The lamp aperture of our microscope has eight steel leaves, 0.1 mm thick. Each needs two pins, fixed for good in 1.2 mm holes: a pivot pointing down into the housing, and a driver pointing up into a slot of the turning ring. One design should serve for both.

Heights are from the floor of the leaves' room, whose ceiling is at 1 mm. The leaves lie at eight levels, their undersides from 0.03 to 0.87 mm. Round the pins, floor and ceiling are each set back by 0.4 mm.

- Pivot holes: 2 mm in diameter, in anodised aluminium, down to -3 mm.
- Slots: 2 mm wide, in brass. A fixed plate lies above them at 4 mm.

The pins run dry and get warm from the lamp. A jammed leaf puts 3 N on one pin. We need 1,600 a year.

The pin has to hold in a sheet only 0.1 mm thick, where neither a thread nor a press fit would grip, so it is riveted. Nickel silver is soft enough to rivet cold, does not rust, and runs dry in the aluminium and the brass.

- **Body:** 1.96 mm in diameter, for 0.04 mm of play in holes and slots.
- **Length:** 2.5 mm suits every level. The leaf farthest from its hole or slot still has 1.2 mm of pin engaged, and the nearest one stops about 0.5 mm short of the hole's bottom or the plate.
- **Rivet:** the pin is turned with a tail 1.1 mm thick and 1.11 mm long. Set, it fills the 1.2 mm hole and forms a head 2 mm across and 0.3 mm high, which fits the 0.4 mm set-back.

The neck in the leaf is the weakest section. With 3 N acting 1.9 mm away, it sees 3 x 1.9 / 0.17 mm³ = 34 MPa, which is little for this alloy.

CAD program (CadQuery, mm):

```python
"""Leaf pin."""

import cadquery as cq

RUN = 0.04  # comes off a shaft that turns or slides
LEAF_T = 0.1
LEAF_PIN_D, LEAF_PIN_L, RIVET_D, RIVET_HEAD = 2, 2.5, 1.2, (2, 0.3)


def make_leaf_pin():
    """One is a leaf's pivot; the other, turned over, runs in a slot of the ring.
    Drawn as a pivot, with its rivet set; z = 0 is the underside of its leaf, not the floor of the leaves' room."""
    head_d, head_h = RIVET_HEAD
    return (
        cq.Workplane("XY", origin=(0, 0, -LEAF_PIN_L))
        .circle((LEAF_PIN_D - RUN) / 2)
        .extrude(LEAF_PIN_L)
        .faces(">Z")
        .workplane()
        .circle(RIVET_D / 2)
        .extrude(LEAF_T)
        .faces(">Z")
        .workplane()
        .circle(head_d / 2)
        .extrude(head_h)
    )


result = make_leaf_pin()
```
